In the wheel gearbox of a robot vacuum, this cluster gear passes torque to the last wheel on the axle. Heights are from the motor's mounting face, in mm; teeth have a 20 degree pressure angle.

It turns on a fixed 2 mm steel pin between two walls at 1.6 and 12.9. The wall at 12.9 has a ring groove round the pin, 3.2 to 6.1 across and 0.5 deep, which leaves room for a gate's vestige. The driving pinion has module 0.6, 13 teeth, shift +0.3, stands 15.3 away and has teeth from 7.9 to 12.5. The driven gear is acetal: module 0.7, 32 teeth, shift −0.3, 15.4 away on the other side, teeth from 2.2 to 7.9. Above these its hub is 6.4 across. The driving pinion also carries a wheel of 9.85 radius, from 5.1 to 7.9.

This stage pair must reduce by 38/13 and then 32/12. The axle sees 0.15 N m running and 0.55 N m at its peak, at 82 rpm. Greased, closed case. Yearly need: 120,000.

The last mesh carries the most: 0.55 N m at a pitch radius of 11.2 mm is 49 N. On a 12-tooth pinion 5.7 mm wide, with a form factor of about 0.3, that bends the teeth with 49/(5.7 x 0.7 x 0.3) = 41 MPa. Nylon with 30% glass leaves good margin there, and it runs against acetal, an unlike partner. The part is injection moulded, teeth and all. But the form factor counts on rounded roots, and glass-filled nylon cracks first at sharp corners. So the roots at both ends have a radius of 0.2 mm. These rounds end below the base circles, so the flanks lose no contact, and the tips of the mating teeth pass clear of them.

The small end has 12 teeth of module 0.7, shifted +0.3 to thicken their roots, and runs from 2 to 8.4 mm. The large end has 38 teeth of module 0.6, shifted −0.3 to match, from 8.4 to 12.3. It passes 0.5 mm over the driven gear's teeth and 0.4 mm beside its hub.

Short hubs reach to 0.15 mm from each wall, so only they rub. The hub at the large end is wider, 5.4 against 4.2 mm at the end faces, to take the gate outside its thrust face. The bore is 2.1 mm.

CAD program (build123d, mm):

```python
"""Third gear."""

import math
from build123d import *

THIN = 1.6
DRAFT = 1
DEEP_DRAFT = 0.6
WHEEL_STAGES = [(0.5, 13, 36), (0.5, 14, 38), (0.6, 13, 38), (0.7, 12, 32)]  # 58.6 to 1
SHIFT = 0.3
BACKLASH = 0.05
ROOT_ROUND = 0.2  # glass-filled nylon would crack at sharp roots
PIN_D = 2
GEAR_HUB = 5.6
CASE_H, LAYERS = 14.5, [(2, 4.8), (5.1, 7.9), (8.4, 12.3)]  # heights over the motor's face


def sin(angle):
    return math.sin(math.radians(angle))


def cos(angle):
    return math.cos(math.radians(angle))


def tan(angle):
    return math.tan(math.radians(angle))


def polar(radius, angle, centre=(0, 0)):
    return (centre[0] + radius * cos(angle), centre[1] + radius * sin(angle))


def discs(places, diameter):
    with BuildSketch() as sketch:
        with Locations(*map(tuple, places)):
            Circle(diameter / 2)
    return sketch.sketch


def disc(diameter, at=(0, 0)):
    return discs([at], diameter)


def teeth(module, count, shift):
    """Involute teeth, 20 degrees, with rounded roots; a tooth points along +x."""
    pitch = module * count / 2
    base, tip, root = pitch * cos(20), pitch + module * (1 + shift), pitch - module * (1.25 - shift)
    foot = max(base, root)

    def half(radius):
        roll = math.acos(base / radius)
        thick = module * (math.pi / 2 + 2 * shift * tan(20)) - BACKLASH
        return math.degrees(thick / 2 / pitch + tan(20) - math.radians(20) - math.tan(roll) + roll)

    edges = []
    for k in range(count):
        at = k * 360 / count
        rising, falling = ([polar(r, at + side * half(r)) for r in (foot, (foot + tip) / 2, tip)] for side in (-1, 1))
        gap = [falling[0], polar(root, at + half(foot)), polar(root, at + 360 / count - half(foot)), polar(foot, at + 360 / count - half(foot))]
        gap = gap if foot - root > 0.05 else [gap[0], gap[3]]
        edges += [Edge.make_three_point_arc(*rising), Edge.make_line(rising[2], falling[2]), Edge.make_three_point_arc(*falling[::-1])]
        edges += [Edge.make_line(a, b) for a, b in zip(gap, gap[1:])]
    face = Face(Wire(edges))
    return face.fillet_2d(ROOT_ROUND, [v for v in face.vertices() if math.hypot(v.X, v.Y) < root + 0.01])


def prism(sketch, z0, z1, taper=DRAFT, on=Plane.XY):
    """The sketch at height z0, extruded to z1; it narrows on the way by the draft."""
    way, solids = Vector(0, 0, z1 - z0), []
    for face in sketch.faces():
        solid = Solid.extrude(Pos(0, 0, z0) * face, way)
        if taper:
            sides = [f for f in solid.faces() if abs(f.normal_at().Z) < 0.5]
            solid = solid.draft(sides, Plane((0, 0, z0), z_dir=way), taper)
        solids.append(on.location * solid)
    return Part(solids)


def pad(sketch, z0, z1, taper=DRAFT, on=Plane.XY):
    add(prism(sketch, z0, z1, taper, on))


def holes(places, diameter, z0, z1, on=Plane.XY):
    """Cored holes; long ones have draft if they are wider than 3 mm."""
    return prism(discs(places, diameter), z0, z1, DEEP_DRAFT if diameter > 3 and abs(z1 - z0) > 5 else 0, on)


def bore(places, diameter, z0, z1, on=Plane.XY):
    add(holes(places, diameter, z0, z1, on), mode=Mode.SUBTRACT)


stages = WHEEL_STAGES
k = 2
wheel = LAYERS[2]
pinion = (LAYERS[0][0], LAYERS[2][0])
top = CASE_H - THIN

with BuildPart() as cluster:
    pad(teeth(stages[k][0], stages[k][2], -SHIFT), *wheel, 0)
    pad(teeth(*stages[k + 1][:2], SHIFT), *pinion, 0)
    for end, gated in ((THIN + 0.15, wheel < pinion), (top - 0.15, wheel > pinion)):
        pad(disc(GEAR_HUB if gated else 4.4), wheel[0], end)
    bore([(0, 0)], PIN_D + 0.1, 0, CASE_H)

result = cluster.part
```
